A small lift's platform is pulled by a toothed belt behind it, and this bar joins the two. Its datum is the front end of the face toward the belt, at mid-height (X toward the rail, Y back): a lug on the platform lies against X 0 as far as Y 11, with M2 threads at Y 3 and 8.5; the belt, 4 mm wide with 2 mm pitch, a 0.63 mm back and 0.75 mm teeth, runs upright at Y 22.5 with its back near X 0 and its teeth toward the rail. The other run's teeth begin at X 6.9, a guide block that moves with the bar lies at X 6.6 up to Y 7.8, the pinion's top comes within 4 mm below the datum, and buffers meet the bar 3 mm above and below it at the ends of travel; a 3 × 5 mm magnet must face a board at Y 38. The belt pulls with up to 34 N, and 90 bars are made a year.

The bar has to fit between the two runs of a belt, so it is slim: 6 × 6 mm and 33 mm long. At 34 N the bending stress where it leaves the lug is 34 × 11.5 / 36 = 11 MPa, so strength leaves a free choice of metal. Brass C360 mills cleanly in narrow grooves and doesn't draw off the magnet's field.

Three grooves 1.3 mm wide take three belt teeth, about 11 N each. They are 0.3 mm deeper than the teeth. The belt's back lies in a channel 0.55 mm deep and stands 0.08 mm proud, so a clamping plate squeezes the back and not the tips. Two M2 threads beside the channel hold that plate.

From Y 12 the rail side tapers to 4.5 mm, which leaves 1.5 mm to the other run instead of 0.9 mm. Countersunk screws hold the front end and keep the side flush, where the guide block is only 0.6 mm away. The magnet sits in the tail, 1 mm proud.

The part in FreeCAD (millimetres):

```python
"""Belt bar."""

import FreeCAD as App
import Part
from FreeCAD import Vector

CLEARANCE = {2: 2.4, 2.5: 2.9, 3: 3.4}  # ISO 273, medium
LEAD_IN = 0.3
GLUE_GAP = 0.1
BELT_PITCH = 2
TOOTH_H = 0.75
BELT_Y = 49.5
GROOVE_W = 1.3
COLUMN_AT = Vector(8, 37, 0)
BLOCK_H = 10
SEAT_Y1 = COLUMN_AT.y - BLOCK_H
BAR_AT = Vector(-4.1, SEAT_Y1, 33.5)
BAR_W, BAR_L = 6, 33
TAIL_W, TAPER_L = 4.5, 21  # its rail side tapers toward the tail
BAR_SCREW_Y = (3, 8.5)
GRIP_Y = BELT_Y - BAR_AT.y
CHANNEL_W, CHANNEL_DEPTH, GRIP_TEETH, GRIP_L = 4.4, 0.55, 3, 5.4
GRIP_DEPTH = CHANNEL_DEPTH + TOOTH_H + 0.3  # the tips stay clear, so that the clamp squeezes the belt between its teeth
CLAMP_HOLES = 9
TAIL_MAGNET_D = 3
TAIL_MAGNET_DEPTH = 4

RIGHT, LEFT, FRONT = Vector(1, 0, 0), Vector(-1, 0, 0), Vector(0, -1, 0)
SIGNS = (-1, 1)
BAR_OUTLINE = [(0, 0), (BAR_W, 0), (BAR_W, BAR_L - TAPER_L), (TAIL_W, BAR_L), (0, BAR_L)]


def cutter(at, way, d, depth, mouth=0):
    """The room of one hole: where it enters, the way it runs; mouth is the diameter of a 90 degree countersink."""
    r = d / 2
    if not mouth:
        return Part.makeCylinder(r, depth, at, way)
    sink = mouth / 2 - r
    cone = Part.makeCone(mouth / 2, r, sink, at, way)
    return cone.fuse(Part.makeCylinder(r, depth - sink, at + way * sink, way))


def groove(z):
    """The room of one belt tooth, rounded at both ends."""
    r = GROOVE_W / 2
    y0, y1 = GRIP_Y - GRIP_L / 2 + r, GRIP_Y + GRIP_L / 2 - r
    a, b = Vector(0, y0, z - r), Vector(0, y1, z - r)
    c, d = Vector(0, y1, z + r), Vector(0, y0, z + r)
    wire = Part.Wire([
        Part.LineSegment(a, b).toShape(),
        Part.Arc(b, Vector(0, y1 + r, z), c).toShape(),
        Part.LineSegment(c, d).toShape(),
        Part.Arc(d, Vector(0, y0 - r, z), a).toShape(),
    ])
    return Part.Face(wire).extrude(Vector(GRIP_DEPTH, 0, 0))


BAR_SCREWS = [cutter(Vector(BAR_W, y, 0), LEFT, CLEARANCE[2], BAR_W, 4.5) for y in BAR_SCREW_Y]
CLAMP_TAPS = [cutter(Vector(0, GRIP_Y + s * CLAMP_HOLES / 2, 0), RIGHT, 2, BAR_W, 2 + LEAD_IN) for s in SIGNS]
MAGNET_SEAT = cutter(Vector(TAIL_W / 2, BAR_L, 0), FRONT, TAIL_MAGNET_D + GLUE_GAP, TAIL_MAGNET_DEPTH)

points = [Vector(x, y, -BAR_W / 2) for x, y in BAR_OUTLINE]
bar = Part.Face(Part.makePolygon(points + points[:1])).extrude(Vector(0, 0, BAR_W))

# a channel for the belt's back, and grooves for its teeth
bar = bar.cut(Part.makeBox(CHANNEL_DEPTH, CHANNEL_W, BAR_W, Vector(0, GRIP_Y - CHANNEL_W / 2, -BAR_W / 2)))
for i in range(GRIP_TEETH):
    bar = bar.cut(groove((i - (GRIP_TEETH - 1) / 2) * BELT_PITCH))

for hole in [*BAR_SCREWS, *CLAMP_TAPS, MAGNET_SEAT]:
    bar = bar.cut(hole)

result = bar.removeSplitter()
Part.show(result)
```
